- Carries the negative side of a 600 V DC link inside a motor drive, from three transistor modules past a capacitor to a post under the drive row's common bar.
- Datum: the first module's terminal. The terminals lie in line at 0, 40 and 80 mm, all level. The capacitor's is at 159 mm and 112 mm higher. All take M5 screws.
- The post is 12 mm in diameter and stands at 225 mm, on top of this part. Its spigot is 5.4 mm in diameter and 2 mm long.
- The modules end at 97 mm, and the capacitor's can begins at 127 mm.
- A conductor of the other pole runs alongside, its near edge 17 mm from this part's centreline. At least 8 mm of air must remain.
- Current: up to 60 A, in air warmed by the drive.
- Four per cabinet, 1200 a year.

One bar links five points on two levels, so there is no extra joint to heat up. It is laser cut from 2 mm copper and folded twice. Copper ETP conducts well, and tin keeps the contact faces clean.

- **Riser:** it stands 111 to 113 mm from the datum, in the 30 mm space between modules and capacitor, with 14 mm free on each side.
- **Width:** 12 mm leaves 17 - 6 = 11 mm of air to the other pole, where 8 mm is needed. It also matches the post's diameter.
- **Current:** the full section carries 60 / 24 = 2.5 A/mm². Beside the capacitor's hole only 6.5 x 2 = 13 mm² is left, so 4.6 A/mm², but just over the hole's length. Heating is still to be tested.
- **Holes:** 5.5 mm for the M5 screws. The post's seat has the same size, is drilled, and takes the spigot for brazing. Tinning follows the brazing.

The part in FreeCAD (millimetres):

```python
"""Minus link bar. y is measured from the drive's underside: the first module's terminal, the brief's datum, is at y = 95."""

import FreeCAD as App
import Part
from FreeCAD import Vector

SHEET = 1.5
BEND_R = {1: 1, SHEET: 2, 2: 2, 3: 3, 4: 4, 5: 5}  # inside radius for each thickness
WIDE, NARROW = 149, 49
CAP_Y = 265
CAP_H = 142
CAP_TERMINALS = {WIDE: {-1: (11.5, -11), 1: (-11.5, 11)}, NARROW: {-1: (11.1, 0), 1: (-11.1, 0)}}  # 31.8 and 22.2 apart
POLE = -11.5  # the plus link bar, from the middle; the minus bar mirrors it
BRIDGE_YS = (95, 135, 175)
BRIDGE_H = 30
LINK_W, LINK_T, LINK_RISER = 12, 2, 208
BUS_YS = {-1: 320, 1: 348}
LINK_HOLE = 5.5


def fillet_bends(shape, corners, radius):
    """Rounds the edges along x that pass through the given (y, z) corners."""
    spots = [Vector(0, y, z) for y, z in corners]
    edges = [e for e in shape.Edges if any(e.CenterOfMass.distanceToPoint(p) < 0.001 for p in spots)]
    return shape.makeFillet(radius, edges)


pole = -1
w = WIDE

rise, terminals, (can_x, can_y) = CAP_H - BRIDGE_H, BRIDGE_YS if w == WIDE else BRIDGE_YS[2:], CAP_TERMINALS[w][pole]
start, end = terminals[0] - 8, BUS_YS[pole] + 8

# Z-shaped section with sharp corners, extruded across the width
section = [
    (start, 0),
    (LINK_RISER, 0),
    (LINK_RISER, rise),
    (end, rise),
    (end, rise + LINK_T),
    (LINK_RISER - LINK_T, rise + LINK_T),
    (LINK_RISER - LINK_T, LINK_T),
    (start, LINK_T),
]
points = [Vector(-LINK_W / 2, y, z) for y, z in section]
bar = Part.Face(Part.makePolygon(points + points[:1])).extrude(Vector(LINK_W, 0, 0))

# Inside and outside of the two bends
bar = fillet_bends(bar, [(LINK_RISER - LINK_T, LINK_T), (LINK_RISER, rise)], BEND_R[LINK_T])
bar = fillet_bends(bar, [(LINK_RISER, 0), (LINK_RISER - LINK_T, rise + LINK_T)], BEND_R[LINK_T] + LINK_T)

spots = [(0, y) for y in (*terminals, BUS_YS[pole])] + [(can_x - pole * POLE, CAP_Y + can_y)]
holes = [Part.makeCylinder(LINK_HOLE / 2, rise + LINK_T, Vector(x, y, 0)) for x, y in spots]

result = bar.cut(holes)
Part.show(result)
```
